- Near each end of an air cylinder's stroke, this ring closes the exhaust so that trapped air brakes the piston. Datum: the piston's face.
- Closes a lip seal of 22.8 mm free bore, made for a 24 mm ring. The lip stands 5 mm from the datum at the end of the stroke, and the seal floats 0.6 mm to any side.
- Braking must last about 11 mm.
- Slides on an 11.96 mm rod tail. It is clamped with 10.4 kN between the piston and either a 20 mm rod shoulder or an M12 nut with an 18 mm bearing face; a pull of up to 1.65 kN adds to the nut's load.
- Holds a bumper of 20 mm bore, 2 mm thick, against the piston.
- Room: 19 mm from the datum.
- 6,000 a year, two per cylinder.

The ring has to find a seal that may sit 0.6 mm off centre. Its nose therefore tapers to 21 mm over the last 3 mm, which is 0.9 mm per side inside the lip.

With a length of 17.5 mm, the taper reaches the lip's 22.8 mm at 15.7 mm from the piston. The lip ends at 5 mm, so the brake works over 10.7 mm.

Free-machining brass turns quickly to a smooth 24 mm surface that is kind to the lip. It also carries the clamping load: under the nut, (10.4 + 1.65) kN on 130 mm² gives 93 MPa.

A neck, 20 mm across and 2 mm long, holds the bumper. The 24 mm shoulder behind it keeps the bumper from coming off, with no glue.

The part in FreeCAD (millimetres):

```python
"""Cushion ring. z = 0 bears on the piston; the neck holds the bumper."""

import FreeCAD as App
import Part
from FreeCAD import Vector

FINE_EDGE = 0.3
TAIL_D = 12  # M12 x 1.25: piston nut
BUMPER_T = 2
RING_D, RING_L, RING_NECK_D = 24, 17.5, 20
RING_NOSE_D, RING_NOSE_L = 21, 3  # finds the cushion seal wherever that floats


def half_section(*points):
    """The (radius, z) outline of a turned shape."""
    corners = [Vector(r, 0, z) for r, z in points]
    return Part.Face(Part.makePolygon(corners + corners[:1]))


bore, neck, ring = TAIL_D / 2, RING_NECK_D / 2, RING_D / 2
section = half_section((bore + FINE_EDGE, 0), (neck - FINE_EDGE, 0), (neck, FINE_EDGE), (neck, BUMPER_T), (ring, BUMPER_T), (ring, RING_L - RING_NOSE_L),
                       (RING_NOSE_D / 2, RING_L), (bore + FINE_EDGE, RING_L), (bore, RING_L - FINE_EDGE), (bore, FINE_EDGE))
cushion = section.revolve(Vector(0, 0, 0), Vector(0, 0, 1), 360)

result = cushion
Part.show(result)
```
